A discharge spout on a vibratory bowl is shut by a plug with a round cover. This part goes round the spout's mouth, and the cover is bolted against it.

Datum: its front face and the spout's axis, which slopes 30° down.
- Spout: a steel tube, 168 mm outside, ending 1.6 mm in front of the datum.
- Cover and gasket: 222 mm across.
- Two M10 × 50 bolts hold the cover, 98 mm to either side of the axis on a level line. They are put in from behind and must stay in your part when the nuts are off.
- Round each bolt a steel spacer, 15.9 mm across, stands on your front face and takes the clamping force.

The nuts are tightened to 15 N m, often several times a shift. With the plug out, media and parts pour over the spout's lower lip. The bowl shakes at 1,238 cycles a minute, wet with soapy water. Forty will be made each year.

A flat ring is all this needs, so it is laser-cut from 12.7 mm S235 plate and welded to the spout. Its bore of 168.4 mm slides over the tube with 0.2 mm a side. The outside, 222.25 mm, matches the cover and backs the gasket out to its edge.

The rim is 26.9 mm wide, and the bolts sit near its middle. Both spacers therefore stand fully on steel, and 8 mm of plate remains on either side of each thread.

The holes are tapped M10, and the bolts are tightened in them with thread lock, heads hard against the back, so they stay put while the operator handles only nuts. The thread alone would not hold them: tightening a nut tends to screw its bolt out backward. They lie level with the axis because they stick out 37 mm in front; at the bottom they would stand in the stream of parts.

At 15 N m a nut pulls with about 15 / (0.2 × 0.010) = 7.5 kN. If the thread took all of it, its shear would be 7,500 / (π × 8.5 × 12.7) = 22 MPa, so 12.7 mm of plate is ample.

The model, in FreeCAD:

```python
"""Spout flange. z = 0 is its back; the front face, the datum, lies at z = 12.7."""

import FreeCAD as App
import Part
from FreeCAD import Vector

INCH = 25.4
PLATE_1_2 = 12.7
SLIDE_FIT = 0.2
SPOUT_D = 168
FLANGE_D = 8.75 * INCH
FLANGE_T = PLATE_1_2
COVER_BOLT_X = (-98, 98)


def annulus(outside, inside, height):
    return Part.makeCylinder(outside, height).cut(Part.makeCylinder(inside, height))


flange = annulus(FLANGE_D / 2, SPOUT_D / 2 + SLIDE_FIT, FLANGE_T)
for x in COVER_BOLT_X:
    flange = flange.cut(Part.makeCylinder(10 / 2, FLANGE_T, Vector(x, 0, 0)))

result = flange
Part.show(result)
```
